Inside the left wall of a lathe's enclosure, five cables of 5 to 7.5 mm have to pass from the dry motor room to the front through a space full of hot chips and coolant. Design what protects them. Taking the wet face of the bulkhead between the two rooms as datum, it starts at least 250 mm behind and ends at least 1,450 mm in front. It lies along the inner face of the wall, which is 2.5 mm steel sheet. A flange above it overhangs that face by 33.5 mm, and coolant dripping from the flange should fall clear. The cables are drawn in after the wall is up. Yearly need: 20.

Chips would work their way under a clipped-on cover, so I want a closed section with no open joint. Square tube does this as bought, and its flat side lies against the sheet for welding. At 20 a year, sawing to length is all the shaping it needs, but for the sawn ends: their inner edges are deburred and rounded to about 0.5 mm, or they would cut the cables' sheaths as these are drawn in.

I take 30 × 30 × 2 mm tube in S235. It stays 3.5 mm inside the flange's edge, while the next common size, 40 mm, would stand out into the drip. The opening is 26 mm square, or 676 mm². The five cables fill at most 5 × 44 = 220 mm², a third of it, so they can be drawn through one after another.

The cables leave at least 676 − 220 = 456 mm² of the opening free. Left so at the front, it would let in chips and coolant, and the bore would lead them past the bulkhead into the dry motor room. So once the cables are in, and before the machine runs, the fitter stops the front end with polyurethane sealant, 20 mm deep on a foam backing, and works it in between the cables. The rear end lies in the dry room and stays open.

The length is 1,750 mm, which covers the 250 mm behind the bulkhead and the 1,450 mm in front with 50 mm to spare. The 2 mm wall is close to the sheet's thickness, so both take the same weld heat. Powder coat follows welding.

CAD program (FreeCAD, mm):

```python
"""Side raceway.

The origin is on the tube's axis at its rear end, and z runs toward the front; the bulkhead's wet face is at z = 260.
Once the cables are in, the front end is stopped round them with sealant.
"""

import FreeCAD as App
import Part
from FreeCAD import Vector

RACEWAY = 30
SIDE_RACEWAY = 1750
TUBE_WALL = 2
TUBE_R = 3
EDGE_R = 0.5  # on the inner edges of the sawn ends, which the cables are drawn over


def rounded_bar(size, length, r):
    """Square bar centred on the z axis, with its four long edges rounded."""
    bar = Part.makeBox(size, size, length, Vector(-size / 2, -size / 2, 0))
    long_edges = [e for e in bar.Edges if abs(e.BoundBox.ZLength - length) < 0.01]
    return bar.makeFillet(r, long_edges)


length = SIDE_RACEWAY

outside = rounded_bar(RACEWAY, length, TUBE_R)
inside = rounded_bar(RACEWAY - 2 * TUBE_WALL, length, TUBE_R - TUBE_WALL)
tube = outside.cut(inside)
mouth_edges = [e for e in tube.Edges if e.BoundBox.ZLength < 1
               and all(max(abs(v.X), abs(v.Y)) < (RACEWAY - TUBE_WALL) / 2 for v in e.Vertexes)]
tube = tube.makeFillet(EDGE_R, mouth_edges)

result = tube
Part.show(result)
```
